A small motor housing needs its front wall and top, in one piece. The housing is 100 wide and 120 high outside, with 6 mm corners, and this part spans the 110 mm from the motor plate to the far end.

Taking the housing's middle as datum, the separate back wall comes up to z = 42 and is welded flush to this part. A tapped rim near the plate and a vented end plate at the other end are welded inside.

Underneath, air must leave and drips must drain through an opening about 64 mm wide in the middle, below a baffle. The front carries a 92 × 52 mm label.

The housing shields a mains motor from oily drips, and a hand may lean on its end with 100 N. Visible edges should be smooth. We build 500 a year.

Folding suits 500 a year, as a drawn shell would need a press die. I use DC01 sheet, 1.5 mm thick, which bends cleanly and welds to the rim and end.

The section has three bends, each 6 mm outside and 4.5 mm inside. It starts with an 18 mm return under the front wall, goes up the front and across the top, then turns 18 mm down the back to z = 42. Stopping there keeps the section open, so the brake's punch can get out. A full wrap would close round it.

The lip also moves the weld off the rounded corner and onto a flat face, where it can be dressed flush. The foot's return stiffens the lower edge and forms one side of the 64 mm opening. The front stays plain and flat for the label. Powder coating follows once the cover is welded.

CAD program (OpenSCAD, mm):

```openscad
// Cover sleeve, drawn on end: y is up (the brief's z) from the housing's middle, the front faces -x,
// and z runs from the motor plate to the far end.

$fn = 96;

COVER_T = 1.5;
PLATE_T = 5;
BOX_L = 115;
BOX_W = 100;
BOX_H = 120;
BOX_R = 6;
SLEEVE_L = BOX_L - PLATE_T;
RETURN_W = 18;

module rounded_rectangle(w, h, r) {
    offset(r = r)
        square([w - 2 * r, h - 2 * r], center = true);
}

// Each wall is turned in at its foot; the back is folded by itself and welded flush to the top's lip
module walls() {
    linear_extrude(height = SLEEVE_L)
        difference() {
            rounded_rectangle(BOX_W, BOX_H, BOX_R);
            rounded_rectangle(BOX_W - 2 * COVER_T, BOX_H - 2 * COVER_T, BOX_R - COVER_T);
            translate([-(BOX_W / 2 - RETURN_W), -BOX_H])
                square([BOX_W - 2 * RETURN_W, BOX_H]);
            translate([0, BOX_H / 2 - RETURN_W - BOX_H])
                square([BOX_W, BOX_H]);
        }
}

walls();
```
